Both aiming axes of a fire robot's water cannon use this same worm: 240 a year. It must hold its aim unpowered. Positions run along its axis from the middle of the mesh, toward the motor.

- Wheels: bronze, module 2, 45 or 57 teeth leaning 4.9 degrees, right-handed, at 56.9 or 69.0 mm centres.
- Bearings: two angular contact 7001 (12 x 28 x 8), at -33 to -25 and 39.5 to 47.5, face to face. Housing: a plain 28 mm bore, open only on the motor's side; the worm goes in with both bearings already on.
- Motor: a 4 mm tongue from 51.5 to 59, on a shaft that starts at 58.5.
- Far end: an O-ring for a 10 mm shaft at -36, then a hand knob with a 10 mm bore down to -72 and a 3 mm cross pin at -65.

The peak load is 135 N m at the 45-tooth wheel. It runs in grease.

The wheels fix a single-start, right-hand thread of 6.31 mm lead on a 23.5 mm pitch diameter. Its lead angle of 4.9 degrees is below the 5.7 that a friction of 0.1 can hold, so it locks.

At the small wheel's 45.2 mm pitch radius, 135 N m means 3.0 kN along the worm. I turn it from 42CrMo4, chase the thread, harden it by induction and polish the flanks, as they slide on bronze.

The way in decides the outside: the thread's tip is 27.5, just under the 28 mm bore. The thread is 30 long, nearly five turns. Necks of 16 mm end in shoulders at -25 and 39.5, against which the inner rings press. Both seats are ground to 12.01 for a light press fit.

Beyond them, a 9.97 mm journal serves O-ring and knob, with a 3 mm cross hole. At the motor's end a 4 mm slot, cut down to 51, takes the tongue, which leaves the worm free lengthwise.

The O-ring lies in the housing first, closed to 9 mm by its groove, and the journal's end and cross hole must pass through it. A plain 0.3 mm chamfer would narrow the end only to 9.4 mm, and a plain hole has sharp mouths, so they could cut the ring. The end therefore has a lead-in 2 mm long at 20 degrees to the axis, down to 8.5 mm. The hole's mouths are countersunk to 4.3 mm, which bevels them by at least 0.3 mm all round. I round the edges of these bevels and polish them, and the lead-in too.

CAD program (CadQuery, mm):

```python
"""Worm."""

import cadquery as cq
from math import atan, cos, degrees, pi, radians, sqrt, tan

EDGE = 0.3  # lead-in on turned edges
MODULE = 2
WORM_D = 23.5
LEAD_ANGLE = degrees(atan(MODULE / sqrt(WORM_D ** 2 - MODULE ** 2)))  # 4.9 degrees: it locks itself
WORM_LEAD, WORM_HALF = pi * MODULE / cos(radians(LEAD_ANGLE)), 15
WORM_END = -72
KNOB_PIN = -65
B7001 = (12, 28, 8)
WORM_BEARINGS = (-33, 39.5)

WORM_SEAT = B7001[0] + 0.01  # k6; the outer rings, whose load stands still, slide into an H7 bore
WORM_TIP = WORM_D + 2 * MODULE
# The far end passes an O-ring that is closed to 9: its lead-in and the cross hole's countersinks are polished
WORM = [  # profile (d, z)
    (0, WORM_END),
    (8.5, WORM_END),
    (9.97, WORM_END + 2),
    (9.97, WORM_BEARINGS[0]),
    (WORM_SEAT, WORM_BEARINGS[0] + EDGE),
    (WORM_SEAT, WORM_BEARINGS[0] + B7001[2]),
    (16 - 2 * EDGE, WORM_BEARINGS[0] + B7001[2]),
    (16, WORM_BEARINGS[0] + B7001[2] + EDGE),
    (16, -WORM_HALF),
    (WORM_TIP - 2 * EDGE, -WORM_HALF),
    (WORM_TIP, -WORM_HALF + EDGE),
    (WORM_TIP, WORM_HALF - EDGE),
    (WORM_TIP - 2 * EDGE, WORM_HALF),
    (16, WORM_HALF),
    (16, WORM_BEARINGS[1] - EDGE),
    (16 - 2 * EDGE, WORM_BEARINGS[1]),
    (WORM_SEAT, WORM_BEARINGS[1]),
    (WORM_SEAT, WORM_BEARINGS[1] + B7001[2] - EDGE),
    (11.8, WORM_BEARINGS[1] + B7001[2]),
    (11.8, 58 - EDGE),
    (11.8 - 2 * EDGE, 58),
    (0, 58),
]
WORM_ROOT, WORM_SLOT = WORM_D - 2.5 * MODULE, (4, 51)  # the slot takes the motor's tongue: width, floor
WORM_HOLE, WORM_SINK = 3, 4.3  # one on each mouth of the hole
WORM_GAP = WORM_LEAD / 2 - 2.5 * MODULE * tan(radians(20))  # at the root

top = WORM_D / 2 + MODULE + 0.5
wide = WORM_GAP / 2 + (top - WORM_ROOT / 2) * tan(radians(20))
turn = (
    cq.Workplane("XZ")
    .polyline([(WORM_ROOT / 2, -WORM_GAP / 2), (top, -wide), (top, wide), (WORM_ROOT / 2, WORM_GAP / 2)])
    .close()
    .sweep(cq.Wire.makeHelix(WORM_LEAD, WORM_LEAD, WORM_D / 2), isFrenet=True, transition="transformed")
    .rotate((0, 0, 0), (0, 0, 1), 90)
)

worm = (
    cq.Workplane("XZ")
    .polyline([(d / 2, z) for d, z in WORM])
    .close()
    .revolve(360, (0, 0, 0), (0, 1, 0))
)
for k in range(-4, 3):
    worm = worm.cut(turn.translate((0, 0, (k + 0.25) * WORM_LEAD)))

slot = (
    cq.Workplane("XY", origin=(0, 0, WORM_SLOT[1]))
    .rect(WORM_SLOT[0], 16)
    .extrude(60 - WORM_SLOT[1])
)
worm = worm.cut(slot)

# The cross hole with its countersinks, turned about its own axis
sink_depth = (WORM_SINK - WORM_HOLE) / 2
cross_hole = (
    cq.Workplane("XZ", origin=(0, 0, KNOB_PIN))
    .polyline([
        (-5, 0),
        (-5, WORM_SINK / 2),
        (-5 + sink_depth, WORM_HOLE / 2),
        (5 - sink_depth, WORM_HOLE / 2),
        (5, WORM_SINK / 2),
        (5, 0),
    ])
    .close()
    .revolve(360, (0, 0, 0), (1, 0, 0))
)
worm = worm.cut(cross_hole)

result = worm
```
